- Centre section of a car steering actuator's sealed housing. It carries the motor, the angle sensor and the feet of the gear shafts. 20,000 a year, IP65.
- Datum: x along and y across from the middle, z from the housing's underside.
- Covers seal at z 3.0 and 34.1. The lower one's skirts stand inside the long walls, from y ±12 outward, and rise to z 10. Four 2.6 mm screws pass at x ±27.8, y ±10.8. It must enter a 64.5 x 30.5 mm opening.
- Motor: 24.4 mm, face at z 30.7, x 10.65, 6.4 mm boss, two M2 threads 17 mm apart.
- Its pinion meets a 22.5 mm wheel at x -2.1, z 34 to 35.3.
- Sensor: 13 x 4.5 mm, top at z 31.8, x -18.5. On top it has a 5 x 2.5 mm bush, a 3 mm shaft that runs up through the bearing, and a 1.4 mm peg at x -23.7. Two 2 mm screws, 17.2 mm apart across, hold it.
- Above it, a 7 mm bore bearing at z 36.3 to 39.8 takes 345 N sideways.
- 3 mm pins: x -2.1, in a 5 x 2.4 mm insert up to z 33.9; and x 11.9, foot at z 37.85, inside a turning 10 mm bell.
- Circuit board: top at z 3.4.
- Lead: through the end wall at x -31, z 7.8, in a rubber grommet.

One moulding holds every shaft foot, so the spacing of the feet depends on one tool. Glass-filled nylon gives the stiffness, and 1.5 mm walls with 0.6 degrees of draft keep the foot at 63.65 x 29.65 mm, inside the opening.

A 1.8 mm deck at z 33.6 splits motor room from gear room. On it stands a tower, 8.6 mm at the foot, with a 6.98 mm spigot that the bearing slides onto. Bending there is about 28 MPa at 345 N, and gussets across the deck share it.

The pedestal for the outer pin also hoods the motor pinion. The motor's bore comes up from below and the wheel's clearance is cut from above. Where they meet, a window opens for the mesh, with no slide in the mould.

The screw channels are cored from both ends and meet at z 25, which keeps the core pins short. The lead's notch is open at the lower rim, so it also draws straight. Two ribs hang down to hold the board.

The part in build123d (millimetres):

```python
"""Middle case."""

import math
from collections import namedtuple
from build123d import *

LENGTH, WIDTH, CORNER_R = 63, 29, 1.5
RIM_Z = 2.2  # bottom cover's sealing face
SHOULDER_Z = 34.1  # middle case's upper sealing face
SEAM = 0.8  # gap that a gasket fills
CASE_Z = RIM_Z + SEAM
OUTPUT_X = -18.5
DRAFT, STEEP_DRAFT = 0.6, 1.5  # walls; low ribs and bosses
SPREAD = 2 * (SHOULDER_Z - CASE_Z) * math.tan(math.radians(DRAFT))  # the draft widens the case's foot
WALL, COVER_WALL, INNER_R = 1.5, 1.4, 0.5
DECK_Z, DECK_T = 33.6, 1.8  # gear deck
UNDER_DECK_Z = DECK_Z - DECK_T
LIP_T, LIP_PLAY = 0.8, 0.1  # locating lips inside both seams
UPPER_LIP_Z, LOWER_LIP_Z = 35.8, 4.4  # the corner posts meet here and limit the gaskets' squeeze
SKIRT_Z = 10
SCREW_X, SCREW_Y = 55.6, 21.6  # pitch of the case screws
POST_R = 2.6
CLEAR_D = 2.8
CORE_JOINT_Z = 25
RIB_T, CRADLE_H = 1.2, 13  # walls of the motor's pocket
CRADLE_WEB_X = 3.5
LEDGE_X = -13
LEDGE_Y = 10.6
LEDGE_T = 1.4
LEAD_IN = 0.3
Gear = namedtuple("Gear", "module teeth shift angle thinning")
THIN, THINNER = 0.015, 0.045  # taken off the teeth for backlash
THIRD_THIN, OUTPUT_THIN = 0.075, 0.06  # likewise off the two slow wheels, with room for the phosphate and the moulded seats' scatter
MOTOR_PINION, FIRST_WHEEL = Gear(0.3, 11, 0.45, 20, THIN), Gear(0.3, 74, -0.45, 20, THINNER)
SECOND_PINION, THIRD_WHEEL = Gear(0.5, 11, 0.25, 25, THIN), Gear(0.5, 45, -0.25, 25, THIRD_THIN)  # a hardened pinion on a wheel of tempered steel
THIRD_PINION, OUTPUT_WHEEL = Gear(0.8, 14, 0.4, 25, THIN), Gear(0.8, 27, -0.4, 25, OUTPUT_THIN)  # coarse, for the brass wheel's sake
CENTRE_X = OUTPUT_X + THIRD_PINION.module * (THIRD_PINION.teeth + OUTPUT_WHEEL.teeth) / 2
OUTER_X = CENTRE_X + SECOND_PINION.module * (SECOND_PINION.teeth + THIRD_WHEEL.teeth) / 2
MOTOR_X = CENTRE_X + MOTOR_PINION.module * (MOTOR_PINION.teeth + FIRST_WHEEL.teeth) / 2
GEAR_ROOM, FACE_GAP = 0.35, 0.5  # round a gear, and between two wheels that overlap
END_PLAY = 0.3  # of all that runs on one pin
CENTRE_GAP, OUTER_GAP = END_PLAY / 3, END_PLAY / 2
OUTER_PIN_L = 14
PIN_SOCKET_D = 3.03
FIRST_Z = 34
FIRST_FACE = 1.3
SECOND_Z = FIRST_Z + FIRST_FACE + FACE_GAP
BELL_H = 5.7
SECOND_PINION_L = 8.1
Insert = namedtuple("Insert", "outside length boss")  # knurled outside
PIN_INSERT = Insert(5, 2.4, 8)  # at the centre pin's foot and the outer pin's head
INSERT_PROUD, PLASTIC_PRESS = 0.2, 0.04
LOWER_INSERT_Z = FIRST_Z - CENTRE_GAP - PIN_INSERT.length
OUTER_INSERT_Z = SECOND_Z + BELL_H + SECOND_PINION_L + OUTER_GAP
OUTER_PIN_Z = OUTER_INSERT_Z + PIN_INSERT.length - OUTER_PIN_L - END_PLAY
HOOD_D, HOOD_ROOF_Z, HOOD_Z, PEDESTAL_D = 9.2, 36.5, 37.9, 6.4  # hood over the motor pinion
PEDESTAL_Z = SECOND_Z + BELL_H - OUTER_GAP
OUTPUT_Z = 36.3
Bearing = namedtuple("Bearing", "bore outside width")
LOWER_BEARING = Bearing(7, 14, 3.5)
SPIGOT_D = 6.98
RELIEF_H = 0.2
TOWER_D, TOWER_BORE, GUSSET_DROP = 8.6, 3.3, 0.6  # carries the lower bearing
MOTOR_D = 24.4
MOTOR_Z = 30.7
MOTOR_BOSS_D = 6.4
MOTOR_SCREW_PITCH = 17
MOTOR_SEAT_L, MOTOR_SEAT_W, MOTOR_SCREW_HOLE = 22, 9, 2.4
SEAT_PLAY, POCKET_PLAY = 0.1, 0.3  # at the pilots and round the bodies of motor and potentiometer
POT_D, POT_H, POT_BUSH_D, POT_BUSH_H = 13, 4.5, 5, 2.5
POT_PROUD = 0.15  # it stands proud of its bosses, so that the screw heads clamp it
POT_PEG_D, POT_PEG_H, POT_PEG_X = 1.4, 0.7, -5.2
POT_SCREW_PITCH = 17.2
POT_SCREW_L = 5
POT_BOSS_D = 4.2
POT_PILOT_D = 1.7
BOARD_Z = 2.4
BOARD_T = 1
BOARD_W = 23.6
LEAD_Z = 7.8
NOTCH_W, NOTCH_OVER, NOTCH_R = 7, 2.4, 1.5  # the grommet's notch
GROMMET_X = -(LENGTH + SPREAD - WALL) / 2 + (LEAD_Z - CASE_Z) * math.tan(math.radians(DRAFT))
ON, UNDER = (Align.CENTER, Align.CENTER, Align.MIN), (Align.CENTER, Align.CENTER, Align.MAX)
SIDES = (-1, 1)
CORNERS = [(i * SCREW_X / 2, j * SCREW_Y / 2) for i in SIDES for j in SIDES]


def up(z):
    """A sketch plane for features that rise from z."""
    return Plane.XY.offset(z)


def down(z):
    """A sketch plane for features that hang from z; its y is mirrored."""
    return Plane((0, 0, z), x_dir=(1, 0, 0), z_dir=(0, 0, -1))


def taper(height, angle=DRAFT):
    return height * math.tan(math.radians(angle))


def half_section(points):
    """The face of (radius, z) points, to be revolved about z."""
    return Face(Wire.make_polygon([(r, 0, z) for r, z in points]))


def drafted(plan, height, angle=DRAFT):
    """The two ends of a ruled loft with draft: the plan, and the same drawn in at that height."""
    face = plan.face()
    far = Face(face.outer_wire().offset_2d(-taper(height, angle), kind=Kind.INTERSECTION))
    return [face, Pos(face.normal_at() * height) * far]


def room(length, width, post_r, x=0, corners=CORNERS):
    """Plan of a room of the case, less the posts that carry the screws."""
    with BuildSketch() as plan:
        with Locations((x, 0)):
            RectangleRounded(length, width, INNER_R)
        with Locations([(cx + math.copysign(post_r, cx), cy + math.copysign(post_r, cy)) for cx, cy in corners]):
            RectangleRounded(4 * post_r, 4 * post_r, post_r, mode=Mode.SUBTRACT)
    return plan.sketch


def tip_d(gear):
    return gear.module * (gear.teeth + 2 + 2 * gear.shift)


def pedestal():
    """The outer pin's pedestal on the hood over the motor pinion, cut back to clear the first wheel."""
    with BuildPart() as part:
        with Locations((OUTER_X, 0, DECK_Z)):
            for diameter, height in ((HOOD_D, HOOD_Z - DECK_Z), (PEDESTAL_D, PEDESTAL_Z - DECK_Z)):
                Cone(diameter / 2, diameter / 2 - taper(height), height, align=ON)
        with Locations((CENTRE_X, 0, DECK_Z)):
            clear_r, height = tip_d(FIRST_WHEEL) / 2 + GEAR_ROOM, PEDESTAL_Z - DECK_Z
            Cone(clear_r, clear_r + taper(height), height, rotation=(0, 0, 180), align=ON, mode=Mode.SUBTRACT)
    return part.part


def notch_plan(grow=0):
    """The grommet's notch as seen along x, with the lead at the origin."""
    with BuildSketch(Plane.YZ) as plan:
        with Locations((0, CASE_Z - LEAD_Z)):
            Trapezoid(NOTCH_W + 2 * grow, LEAD_Z - CASE_Z + NOTCH_OVER + grow, 90 - STEEP_DRAFT, align=(Align.CENTER, Align.MIN))
        fillet(plan.vertices().group_by(Axis.Y)[-1], NOTCH_R + grow)
    return plan.sketch


with BuildPart() as case:
    # shell, with a lip round the sunken gear deck
    with BuildSketch(up(CASE_Z)):
        RectangleRounded(LENGTH + SPREAD, WIDTH + SPREAD, CORNER_R + SPREAD / 2)
    extrude(amount=SHOULDER_Z - CASE_Z, taper=DRAFT)
    inset = 2 * (COVER_WALL + LIP_PLAY)
    with BuildSketch(up(SHOULDER_Z)):
        RectangleRounded(LENGTH - inset, WIDTH - inset, INNER_R + LEAD_IN)
    extrude(amount=UPPER_LIP_Z - SHOULDER_Z, taper=STEEP_DRAFT)
    chamfer(case.edges().group_by(Axis.Z)[-1], RELIEF_H)
    loft(drafted(down(UPPER_LIP_Z) * room(LENGTH - inset - 2 * LIP_T, WIDTH - inset - 2 * LIP_T, POST_R), UPPER_LIP_Z - DECK_Z, STEEP_DRAFT), ruled=True, mode=Mode.SUBTRACT)
    length, width = LENGTH + SPREAD - 2 * WALL, WIDTH + SPREAD - 2 * WALL
    with BuildSketch(up(CASE_Z)):
        RectangleRounded(length, width, INNER_R)
    extrude(amount=LOWER_LIP_Z - CASE_Z, taper=DRAFT, mode=Mode.SUBTRACT)
    loft(drafted(up(CASE_Z) * room(length, width, POST_R), UNDER_DECK_Z - CASE_Z), ruled=True, mode=Mode.SUBTRACT)

    # motor pocket: a curved wall, a rib from the end wall, and the seat
    pocket_r = (MOTOR_D + POCKET_PLAY) / 2
    with BuildSketch(down(UNDER_DECK_Z)):
        with Locations((MOTOR_X, 0)):
            Circle(pocket_r + RIB_T)
        with Locations((CRADLE_WEB_X, 0)):
            Rectangle(LENGTH, WIDTH, align=(Align.MIN, Align.CENTER), mode=Mode.SUBTRACT)
            Rectangle(RIB_T, WIDTH - WALL, align=(Align.MAX, Align.CENTER))
        with Locations((MOTOR_X, 0)):
            Rectangle((LENGTH - WALL) / 2 - MOTOR_X, RIB_T, align=(Align.MIN, Align.CENTER))
            Circle(pocket_r, mode=Mode.SUBTRACT)
    extrude(amount=CRADLE_H, taper=DRAFT)
    with BuildSketch(down(UNDER_DECK_Z)):
        with Locations((MOTOR_X, 0)):
            SlotOverall(MOTOR_SEAT_L, MOTOR_SEAT_W, rotation=90)
    extrude(amount=UNDER_DECK_Z - MOTOR_Z, taper=STEEP_DRAFT)

    # pedestal of the outer pin, open towards the first wheel
    add(pedestal())
    with Locations((MOTOR_X, 0, MOTOR_Z)):
        bore_r = (MOTOR_BOSS_D + SEAT_PLAY) / 2
        Cone(bore_r, bore_r - taper(HOOD_ROOF_Z - MOTOR_Z), HOOD_ROOF_Z - MOTOR_Z, align=ON, mode=Mode.SUBTRACT)
        Cone(bore_r + LEAD_IN, 0, bore_r + LEAD_IN, align=ON, mode=Mode.SUBTRACT)
        with GridLocations(0, MOTOR_SCREW_PITCH, 1, 2):
            Cylinder(MOTOR_SCREW_HOLE / 2, DECK_Z - MOTOR_Z, align=ON, mode=Mode.SUBTRACT)
    with Locations((OUTER_X, 0, PEDESTAL_Z)):
        Cylinder(PIN_SOCKET_D / 2, PEDESTAL_Z - OUTER_PIN_Z, align=UNDER, mode=Mode.SUBTRACT)
        Cone(0, PIN_SOCKET_D / 2 + LEAD_IN, PIN_SOCKET_D / 2 + LEAD_IN, align=UNDER, mode=Mode.SUBTRACT)

    # seat of the centre pin's insert
    boss_z, mouth_z, insert_r = MOTOR_Z + SEAT_PLAY, FIRST_Z - CENTRE_GAP - INSERT_PROUD, PIN_INSERT.outside / 2
    with Locations((CENTRE_X, 0, boss_z)):
        Cylinder(PIN_INSERT.boss / 2, mouth_z - boss_z, align=ON)
    with Locations((CENTRE_X, 0, LOWER_INSERT_Z)):
        Cylinder(insert_r - PLASTIC_PRESS / 2, PIN_INSERT.length, align=ON, mode=Mode.SUBTRACT)
    with Locations((CENTRE_X, 0, mouth_z)):
        Cone(insert_r - LEAD_IN, insert_r + LEAD_IN, 2 * LEAD_IN, align=UNDER, mode=Mode.SUBTRACT)

    # potentiometer's pocket and screw bosses
    with BuildSketch(down(UNDER_DECK_Z)):
        with Locations((OUTPUT_X, 0)):
            Circle((POT_D + POCKET_PLAY) / 2 + RIB_T)
            SlotCenterToCenter(POT_SCREW_PITCH, POT_BOSS_D, rotation=90)
    extrude(amount=POT_H - POT_PROUD, taper=DRAFT)
    with Locations((OUTPUT_X, 0, UNDER_DECK_Z - POT_H)):
        Cone((POT_D + POCKET_PLAY) / 2 + taper(POT_H), (POT_D + POCKET_PLAY) / 2, POT_H, align=ON, mode=Mode.SUBTRACT)
        with GridLocations(0, POT_SCREW_PITCH, 1, 2):
            Cylinder(POT_PILOT_D / 2, POT_SCREW_L + 0.5, align=ON, mode=Mode.SUBTRACT)
            Cone(POT_PILOT_D / 2 + LEAD_IN + POT_PROUD, 0, POT_PILOT_D / 2 + LEAD_IN + POT_PROUD, align=ON, mode=Mode.SUBTRACT)
    with Locations((OUTPUT_X + POT_PEG_X, 0, UNDER_DECK_Z)):
        Cylinder((POT_PEG_D + SEAT_PLAY) / 2, POT_PEG_H + SEAT_PLAY, align=ON, mode=Mode.SUBTRACT)

    # gussets across the deck take the last mesh's side load
    gusset_z = OUTPUT_Z - GUSSET_DROP
    for z, thickness, span in ((DECK_Z, RIB_T + 2 * taper(gusset_z - DECK_Z), WIDTH - inset - LIP_T), (gusset_z, RIB_T, TOWER_D)):
        with BuildSketch(up(z)):
            with Locations((OUTPUT_X, 0)):
                Rectangle(thickness, span)
    loft(ruled=True)

    # tower that carries the lower bearing, bored for the potentiometer's bush and shaft
    tower, spigot, bore, bush = TOWER_D / 2, SPIGOT_D / 2, TOWER_BORE / 2, (POT_BUSH_D + SEAT_PLAY) / 2
    top_z, bush_z = OUTPUT_Z + LOWER_BEARING.width, UNDER_DECK_Z + POT_BUSH_H + RELIEF_H
    axis = Axis((OUTPUT_X, 0, 0), (0, 0, 1))
    outside = [(0, DECK_Z), (tower, DECK_Z), (tower - taper(OUTPUT_Z - DECK_Z, STEEP_DRAFT), OUTPUT_Z),
               (spigot, OUTPUT_Z), (spigot, top_z - LEAD_IN), (spigot - LEAD_IN, top_z), (0, top_z)]
    revolve(Pos(OUTPUT_X, 0) * half_section(outside), axis)
    inside = [(0, UNDER_DECK_Z), (bush + LEAD_IN, UNDER_DECK_Z), (bush + taper(POT_BUSH_H), UNDER_DECK_Z + LEAD_IN), (bush, bush_z),
              (bore + taper(top_z - bush_z), bush_z), (bore, top_z), (0, top_z)]
    revolve(Pos(OUTPUT_X, 0) * half_section(inside), axis, mode=Mode.SUBTRACT)

    # two ribs that hold the board down, stepped over the bottom cover's skirts
    rib_h = UNDER_DECK_Z - BOARD_Z - BOARD_T
    for outer_y, height in (((WIDTH - WALL) / 2, UNDER_DECK_Z - SKIRT_Z - LEAD_IN), (BOARD_W / 2 + taper(rib_h), rib_h)):
        inner_y = LEDGE_Y - taper(rib_h)
        with BuildSketch(down(UNDER_DECK_Z)):
            with Locations([(LEDGE_X, side * (inner_y + outer_y) / 2) for side in SIDES]):
                Rectangle(LEDGE_T, outer_y - inner_y)
        extrude(amount=height, taper=DRAFT)

    # screw channels, cored from both ends, and the grommet's notch
    with Locations([(x, y, CORE_JOINT_Z) for x, y in CORNERS]):
        below, above = CORE_JOINT_Z - LOWER_LIP_Z, UPPER_LIP_Z - CORE_JOINT_Z
        Cone(CLEAR_D / 2 + taper(below), CLEAR_D / 2, below, align=UNDER, mode=Mode.SUBTRACT)
        Cone(CLEAR_D / 2, CLEAR_D / 2 + taper(above), above, align=ON, mode=Mode.SUBTRACT)
    extrude(Pos(GROMMET_X, 0, LEAD_Z) * notch_plan(), WALL, both=True, mode=Mode.SUBTRACT)

result = case.part
```
